- Bar with which one person turns the engine on an engine stand.
- Datum: the turning axis. The bar passes across a spindle 60 mm in diameter, through 23 mm holes in both its walls.
- It must slide, to give a long lever for turning and then be pushed back out of the way, and must not drop out.
- One end takes a soft push-on grip, 102 mm long with a 21 mm bore 98 deep.
- The other end takes an M6 stop bolt.
- A balanced 200 kg engine needs about 51 N·m. The hand gives 250 N at most.
- Greasy hands, indoor use, 3,000 a year.

Lever length decides the effort. A 420 mm bar, with its stop bolt 12 mm from one end, slides out until the grip's middle is about 325 mm from the axis. Then 51 N·m takes 157 N.

With 250 N at the grip's very end, 346 mm from the spindle's surface, the bar must carry 86 N·m. Tube of 22 mm with a 2.5 mm wall in S355 does so at 129 MPa, and weighs much less than solid bar. The diameter slides in the 23 mm holes and stretches the grip by 1 mm, which holds it on without glue.

The tube is sawn and both ends get a 1 mm chamfer, for the grip at one and the hand at the other. A 6.5 mm cross-hole takes the stop bolt. Powder coat protects the bar.

CAD program (FreeCAD, mm):

```python
"""Handle. Z runs along the bar from the middle of its stop-bolt end, not from the turning axis, across which the bar slides."""

import FreeCAD as App
import Part
from FreeCAD import Vector

HANDLE_D = 22
HANDLE_WALL, HANDLE_L, HANDLE_CHAMFER = 2.5, 420, 1
STOP_AT = 12
STOP_HOLE = 6.5

handle = Part.makeCylinder(HANDLE_D / 2, HANDLE_L)
end_edges = [e for e in handle.Edges if isinstance(e.Curve, Part.Circle)]
handle = handle.makeChamfer(HANDLE_CHAMFER, end_edges)
handle = handle.cut(Part.makeCylinder(HANDLE_D / 2 - HANDLE_WALL, HANDLE_L))

stop_hole = Part.makeCylinder(
    STOP_HOLE / 2, 2 * HANDLE_D, Vector(0, -HANDLE_D, STOP_AT), Vector(0, 1, 0)
)

result = handle.cut(stop_hole)
Part.show(result)
```
